On a toy quadcopter of 118 g with its camera, each rotor needs a bumper on its outward side, so that a flat wall met at 0.5 m/s in any direction within 45° of the arm doesn't reach the blades. The blades sweep a radius of 67.5 mm and come no lower than 24.5 mm above the body's seam; the pod has bosses with their tops 5 mm above the seam, all 8 mm from the rotor axis: one straight outward with a 1.3 mm pilot hole, and one 60° to either side with a 2.2 mm hole, around a tower of 4.5 mm radius. Owners will replace it with a small screwdriver, it should weigh about 2 g and block little of the rotor's air, and the yearly need is 400,000.

Stopping 118 g from 0.5 m/s takes 0.015 J. With the rim 10.6 mm beyond the blades, that is 1.4 N on average, so the part should yield softly and spring back. Polypropylene does that, and moulds well in thin sections.

The rim is an arc of 78.1 mm outer radius, 1.8 mm thick and 3.1 mm high. It spans 42° to either side, and its ends curl inward on a 5 mm radius, which covers the last few degrees and leaves no end to snag.

Three oval spokes of 2.9 x 2.3 mm carry it. They run low and rise only near the rim, so they pass about 17 mm under the blade tips. I expect them to fold at about 2 N. That is above the average, but a plain spring would peak at 2.8 N, so the blades may still touch; this needs a test. At the root, a curved plate 2.6 mm thick has two 2 mm pegs that stop it turning, and one screw holds it.

The part in build123d (millimetres):

```python
"""Guard."""

import math
from build123d import *

DRAFT = 1
CLEARANCE = 1.9
GUARD_R, GUARD_Z, GUARD_THICK, GUARD_HIGH, GUARD_ARC, CURL_R, CURL_ARC = 77.2, 17, 1.8, 3.1, 42, 5, 50
SPOKE = [(0, 6.3), (14, 6.3), (44, 5.6), (56, 6.3), (65, 9), (72, 13.3), (GUARD_R, 17)]
SPOKE_WIDE, SPOKE_HIGH, SPOKE_ANGLE, SPOKE_ROOT_ANGLE = 2.9, 2.3, 35, 60
COLLAR_Z, COLLAR, COLLAR_R, COLLAR_WIDE, COLLAR_ARC = 5, 2.6, 8, 5.6, 64
GUARD_PEG_D = 2
GUARD_PEG = 3.5


def through(rows, x):
    """The values at x on smooth curves through rows (x, value, ...), which never overshoot them."""
    k = max(0, min(len(rows) - 2, sum(row[0] <= x for row in rows) - 1))
    step = rows[k + 1][0] - rows[k][0]
    s, values = (x - rows[k][0]) / step, []
    for i in range(1, len(rows[0])):
        rates = [(b[i] - a[i]) / (b[0] - a[0]) for a, b in zip(rows, rows[1:])]
        slopes = [rates[0], *(2 * p * q / (p + q) if p * q > 0 else 0 for p, q in zip(rates, rates[1:])), rates[-1]]
        values.append((1 + 2 * s) * (1 - s) ** 2 * rows[k][i] + s * (1 - s) ** 2 * step * slopes[k] + s * s * (3 - 2 * s) * rows[k + 1][i] + s * s * (s - 1) * step * slopes[k + 1])
    return values


def steps(start, end, count):
    return [start + (end - start) * k / count for k in range(count + 1)]


def polar(radius, angle):
    return radius * math.cos(math.radians(angle)), radius * math.sin(math.radians(angle))


def post(diameter, base, tip, draft=DRAFT):
    """A drafted boss or core pin along z, which has this diameter at its tip."""
    wide = diameter / 2 + abs(tip - base) * math.tan(math.radians(draft))
    plane = Plane(origin=(0, 0, base), z_dir=(0, 0, tip - base))
    return Solid.make_cone(wide, diameter / 2, abs(tip - base), plane) if draft else Solid.make_cylinder(wide, abs(tip - base), plane)


def put(shape, places, mode=Mode.ADD):
    """Adds copies of a feature to the part that is being built, or cuts them from it."""
    add([shape.moved(place if isinstance(place, Location) else Pos(*place)) for place in places], mode=mode)


GUARD_PEGS = [polar(COLLAR_R, s * SPOKE_ROOT_ANGLE) for s in (-1, 1)]


def spoke(root, tip):
    """Oval sections from the collar out to the guard's arc."""
    root, tip, sections = Vector(root), Vector(tip), []
    for s in steps(0, 1, 26):
        spot = root + (tip - root) * s
        plane = Plane(origin=spot + Vector(0, 0, through(SPOKE, spot.length)[0]), x_dir=(0, 0, 1), z_dir=tip - root)
        sections.append(Face(Wire([Edge.make_ellipse(SPOKE_HIGH / 2, SPOKE_WIDE / 2, plane)])))
    return sections


with BuildPart() as guard:
    with BuildLine(Plane.XY.offset(GUARD_Z)) as path:
        CenterArc((0, 0), GUARD_R, -GUARD_ARC, 2 * GUARD_ARC)
        for side in (-1, 1):
            CenterArc(polar(GUARD_R - CURL_R, side * GUARD_ARC), CURL_R, side * GUARD_ARC, side * CURL_ARC)
    line = path.wire()
    with BuildSketch(Plane(origin=line @ 0, x_dir=(0, 0, 1), z_dir=line % 0)):
        RectangleRounded(GUARD_HIGH, GUARD_THICK, 0.7)
    sweep(path=line)
    with BuildSketch(Plane.XY.offset(COLLAR_Z)):
        SlotArc(Edge.make_circle(COLLAR_R, start_angle=-COLLAR_ARC, end_angle=COLLAR_ARC), COLLAR_WIDE)
    extrude(amount=COLLAR)
    fillet(guard.faces().filter_by(Plane.XY).sort_by(SortBy.AREA).filter_by(lambda f: abs(f.center().Z - COLLAR_Z - COLLAR) < 0.01)[-1].edges(), 0.5)
    for side in (-1, 0, 1):
        loft(spoke(polar(COLLAR_R + 1.5, side * SPOKE_ROOT_ANGLE), polar(GUARD_R, side * SPOKE_ANGLE)))
    put(post(GUARD_PEG_D, COLLAR_Z, COLLAR_Z - GUARD_PEG, 0), GUARD_PEGS)
    chamfer(guard.edges().group_by(Axis.Z)[0], 0.3)
    put(post(CLEARANCE, COLLAR_Z, COLLAR_Z + COLLAR, 0), [(COLLAR_R, 0)], Mode.SUBTRACT)

result = guard.part
```
